- Closes a milled aluminium case with a circuit board inside a satellite, and carries the case's three connectors.
- Case: 152 x 150 mm outside, 3 mm corner radius, walls 5 mm thick, with inner corners of 20 mm radius that leave solid metal for the screws. Datum: centre of its open rim.
- Four M3 threads in the rim at (±70, ±69).
- Each connector has an M20 x 1 neck, 12 mm long, and a 27 mm flange. Its plug is 26 mm across and is turned by hand.
- The board lies 37 mm below the rim, with wires from each connector to it.
- Launch vibration at 6 g, then vacuum.
- 14 a year, all alike, whatever board is inside.

All cases share this lid, so the connectors go where fingers need them and loose wires make up the difference to each board. They stand at (±35, 0) and (0, 45). The closest pair is 57 mm apart, which leaves 30 mm between flanges for a finger and thumb.

The thickness comes from the connectors. In 5 mm plate an M20 x 1 neck has five turns of thread and needs no nut inside, so a socket can be screwed in and wired on the bench. The neck then reaches 7 mm into the case, still 30 mm above the board.

A flat 6061-T6 plate, laser-cut to the case's outline, is all it takes. The three connector holes are threaded afterwards, and the four 3.4 mm screw holes are drilled in a jig.

The part in OpenSCAD (millimetres):

```openscad
// Unit lid.

$fn = 96;

PORT_D = 20;
CASE = [152, 150, 50];
LID = 5;
LID_SCREWS = [140, 138];
SOCKETS = [[-35, 0], [35, 0], [0, 45]];
CORNER_R = 3;
SCREW_D = 3.4;
eps = 0.01;

function corners(width, height) =
    [for (x = [-1, 1], y = [-1, 1]) [x * width / 2, y * height / 2]];

module holes(points, d, depth) {
    for (p = points)
        translate([p[0], p[1], -eps])
            cylinder(d = d, h = depth + 2 * eps);
}

module slab(width, height, thickness, radius) {
    linear_extrude(thickness)
        offset(r = radius)
            square([width - 2 * radius, height - 2 * radius], center = true);
}

difference() {
    slab(CASE[0], CASE[1], LID, CORNER_R);
    holes(corners(LID_SCREWS[0], LID_SCREWS[1]), SCREW_D, LID);
    holes(SOCKETS, PORT_D, LID);
}
```
